A hydraulic floor jack has a swivelling caster outside each of its steel side plates. This part carries one caster on its plate. Heights are from the floor; the other datums are the plate's flat outer face and the caster's upright swivel axis.

- Swivel axis: 32.5 mm out from the plate, which is 5.5 mm of weldable S355.
- 16 balls of 4 mm run directly against this part on a 29 mm circle, centres 46.25 mm high.
- The caster's stem has a 14 mm shoulder facing up at 47 mm. Above it come a square neck, 8 mm across flats, 10.6 mm over corners and 6 mm high, which must not turn, and an M8 thread with washer and nut.
- Load: 4.4 kN upward, up to 11 mm from the axis in any direction.
- The turning caster sweeps a radius of 31.5 mm up to 33 mm high, and 26 mm above that.
- Used in damp garages.
- 50,000 a year.

With the wheel turned outward, the load stands 43.5 mm from the plate and bends the part with 4.4 × 43.5 = 191 Nm. A flat 7 mm plate, 61 mm long at the weld, would reach 384 MPa, above the 355 MPa yield of S355. So the 7 mm sheet is folded down at the front into a leg that reaches 21 mm from the floor beside the plate. The angle section brings the nominal stress at the weld to about 100 MPa.

The leg stands 28 mm ahead of the axis. Only its first 10 to 14 mm go low; further out it stops 33 mm up, where the wheel sweeps just 26 mm. The outer rear corner is rounded at 26 mm about the axis.

The square hole is 8.3 mm. The neck ends 1 mm below the top face, so the nut clamps the sheet. The blank is pierced and folded in a progressive die, then a 1.25 mm deep ball track is milled underneath. It is welded to the plate and powder coated with it.

CAD program (CadQuery, mm):

```python
"""Ledge near."""

import math

import cadquery as cq

EASY = 0.3  # on each fit with a sintered or bent piece
PLATE_T, INSIDE = 5.5, 40  # the side plate's thickness, and its inner face from the jack's middle
OUTSIDE = INSIDE + PLATE_T
CASTER = (414, 78)
LEDGE_T, LEDGE_TOP, LEDGE_FRONT, LEDGE_R, LEDGE_BEND_Y, LEDGE_FOOT = 7, 54, 379, 26, 90, (10, 21)
TRACK_R = 14.5
TRACK_DEEP = 1.25
BALL_D = 4
STEM_SQUARE = 8
BALL_Z = LEDGE_TOP - LEDGE_T + TRACK_DEEP - BALL_D / 2


def ledge_top():
    x, y, bend = CASTER[0], CASTER[1] - OUTSIDE, LEDGE_FRONT + 2 * LEDGE_T
    middle = LEDGE_R * math.sqrt(0.5)
    return (
        cq.Workplane("XY", origin=(0, 0, LEDGE_TOP - LEDGE_T))
        .moveTo(bend, LEDGE_BEND_Y - OUTSIDE)
        .lineTo(bend, 0)
        .lineTo(x + LEDGE_R, 0)
        .lineTo(x + LEDGE_R, y)
        .threePointArc((x + middle, y + middle), (x, y + LEDGE_R))
        .tangentArcPoint((bend, LEDGE_BEND_Y - OUTSIDE), relative=False)
        .close()
        .extrude(LEDGE_T)
    )


def stem_hole():
    return (
        cq.Workplane("XY", origin=(CASTER[0], CASTER[1] - OUTSIDE, LEDGE_TOP - LEDGE_T))
        .rect(STEM_SQUARE + EASY, STEM_SQUARE + EASY)
        .extrude(LEDGE_T)
        .edges("|Z")
        .fillet(1)
    )


def make_ledge_far():
    """The edge that is welded lies on y = 0, the floor on z = 0 and the swivel axis at x = 414."""
    t, bend, width = LEDGE_T, LEDGE_FRONT + 2 * LEDGE_T, LEDGE_BEND_Y - OUTSIDE
    track = cq.Solid.makeTorus(
        TRACK_R, BALL_D / 2, cq.Vector(CASTER[0], CASTER[1] - OUTSIDE, BALL_Z), cq.Vector(0, 0, 1)
    )
    quarter = cq.Workplane("XY", origin=(bend - 2 * t, 0, LEDGE_TOP - 2 * t)).box(
        2 * t, width, 2 * t, centered=False
    )
    curve = (
        cq.Workplane("XZ", origin=(bend, 0, LEDGE_TOP - 2 * t))
        .circle(2 * t)
        .circle(t)
        .extrude(-width)
        .intersect(quarter)
    )
    return ledge_top().cut(stem_hole()).cut(cq.Workplane(obj=track)).union(curve).union(ledge_leg())


def ledge_leg():
    (foot, bottom), top, width = LEDGE_FOOT, LEDGE_TOP - 2 * LEDGE_T, LEDGE_BEND_Y - OUTSIDE
    return (
        cq.Workplane("YZ", origin=(LEDGE_FRONT, 0, 0))
        .polyline([(0, bottom), (foot, bottom), (foot + 4, top - LEDGE_T), (width, top - LEDGE_T), (width, top), (0, top)])
        .close()
        .extrude(LEDGE_T)
        .edges(cq.selectors.NearestToPointSelector((LEDGE_FRONT + LEDGE_T / 2, foot + 4, top - LEDGE_T)))
        .fillet(LEDGE_T)
    )


result = make_ledge_far().mirror("XZ")
```
